This part carries a mower's blade on the engine's crankshaft at 3,000 rpm. The datum is the lower face of a belt pulley already on the shaft. Below it the 25 mm shaft goes on for 44 mm and ends in an M10 thread; its 8 × 7 mm key runs 38 mm below the datum. The blade, 56 mm wide and 4 mm thick, has its upper face 69 mm below the datum. One M10 bolt from below clamps blade, hub and pulley against the shaft's shoulder.

Two 4 mm grooved pins, 26 mm either side of the axis, drive the blade and shear when it strikes a stone, at about 350 N m including friction. The hub must hold the pins and survive that. A belt guard leaves a 46 mm opening round it. Make 400 a year.

The strike decides this part, because pins and friction together hold up to 350 N m. I turn it from C45 and broach the keyway. At 350 N m the key presses with 28 kN on about 34 × 3 mm, or 275 MPa, which C45 bears.

The hub is 69 mm long, from pulley to blade, so the single bolt clamps the whole stack. Its boss is 42 mm, which leaves 5.2 mm of wall over the keyway and 2 mm to the belt guard. At the bottom it widens into a 64 mm flange, 10 mm thick, which supports the full width of the blade and leaves 4 mm of steel outside the pin holes.

Those holes are 4 mm and go right through, so the pins' grooves grip in them and a sheared stump can be punched out. The blade's seat and the bore are cut in one chucking, so that the blade runs true.

The part in CadQuery (millimetres):

```python
"""Blade hub. z = 0 bears on the blade. One bolt clamps blade, hub and pulley against the crankshaft's shoulder."""

import cadquery as cq

SHAFT_D = 25
KEY_W = 8
KEYWAY = 15.8
CUT_NOW = 115
DECK_Z = 220
PULLEY_W = 20
PULLEY_TOP = -12
BLADE_T = 4
BLADE_TOP = CUT_NOW + BLADE_T - DECK_Z
BLADE_HUB_L, BLADE_FLANGE_D, BLADE_FLANGE_T, BOSS_D = PULLEY_TOP - PULLEY_W - BLADE_TOP, 64, 10, 42
SHEAR_PIN_D = 4
SHEAR_PIN_X = 26


def keyway(width, reach, z0, z1):
    return cq.Workplane("XY", origin=(0, 0, z0)).box(reach, width, z1 - z0, centered=(False, True, False))


r, boss, seat = BLADE_FLANGE_D / 2, BOSS_D / 2, SHAFT_D / 2
hub = (
    cq.Workplane("XZ")
    .polyline([(seat + 0.5, 0), (r - 1, 0), (r, 1), (r, BLADE_FLANGE_T - 1), (r - 1, BLADE_FLANGE_T), (boss, BLADE_FLANGE_T), (boss, BLADE_HUB_L - 1), (boss - 1, BLADE_HUB_L),
               (seat + 0.5, BLADE_HUB_L), (seat, BLADE_HUB_L - 0.5), (seat, 0.5)])
    .close()
    .revolve(360, (0, 0), (0, 1))
    .cut(keyway(KEY_W, KEYWAY, 0, BLADE_HUB_L))
    .faces("<Z")
    .workplane(origin=(0, 0, 0))
    .pushPoints([(SHEAR_PIN_X, 0), (-SHEAR_PIN_X, 0)])
    .hole(SHEAR_PIN_D)
)

result = hub
```
